The folding handle on a tool chest's lid needs its metal bow. One person may lift the full chest by it, 470 N straight up.

Two brackets hold the bow's ends. Each has a bore 7.4 mm square and 14 long, centred 55 to the left and right of the handle's middle, and the bores' common axis is 3.7 above the floor. That floor is a well, 148 wide, which reaches 64 to the front and to the rear of the axis. The handle must be able to lie down in it either way.

A plastic grip, 20 in diameter and 86 long, is moulded on afterwards, and the mould has to seal on straight metal beyond both its ends. Leave 40 mm under the grip for a gloved hand. The chest lives in damp vans. We need 25,000 a year.

A round rod can turn in the brackets and be the grip's core as well. I take 7 mm, which leaves 0.4 of play in the bores, and have it bent on a wire bender, tumbled and zinc plated.

The legs stand 69 mm from the middle, so the bow is 145 wide over the rod and fits the 148 well. The ends turn inward to 47, right through the brackets. The grip's axis is 48 from the pivot: upright, that leaves 48 + 3.7 − 10 = 42 mm for the hand; lying down, the grip reaches 58 of the 64 available. All corners have an 8 mm centreline radius, so the bar keeps 122 mm straight, 18 beyond each end of the grip.

The bar's middle decides the steel. Taking the pull as spread over the grip and the corners as free to turn, 235 x (69 − 21.5) / 33.7 = 331 MPa. S355 takes that, though with little left for a jerk.

CAD program (CadQuery, mm):

```python
"""Top bail, drawn upside down.

The origin is on the bores' axis, at the handle's middle; the grip's bar lies at z = -48.
"""

import cadquery as cq

WIRE = 7
BAIL_R = 8
TOP_BAIL_X = 69
TOP_BAIL_END = 47
TOP_BAIL_L = 48


def top_bail_path():
    return (
        cq.Workplane("XZ")
        .moveTo(TOP_BAIL_END, 0)
        .lineTo(TOP_BAIL_X - BAIL_R, 0)
        .tangentArcPoint((BAIL_R, -BAIL_R))
        .lineTo(TOP_BAIL_X, -TOP_BAIL_L + BAIL_R)
        .tangentArcPoint((-BAIL_R, -BAIL_R))
        .lineTo(-TOP_BAIL_X + BAIL_R, -TOP_BAIL_L)
        .tangentArcPoint((-BAIL_R, BAIL_R))
        .lineTo(-TOP_BAIL_X, -BAIL_R)
        .tangentArcPoint((BAIL_R, BAIL_R))
        .lineTo(-TOP_BAIL_END, 0)
        .wire()
    )


path = top_bail_path()
d = WIRE

result = cq.Workplane("YZ", origin=(TOP_BAIL_END, 0, 0)).circle(d / 2).sweep(path)
```
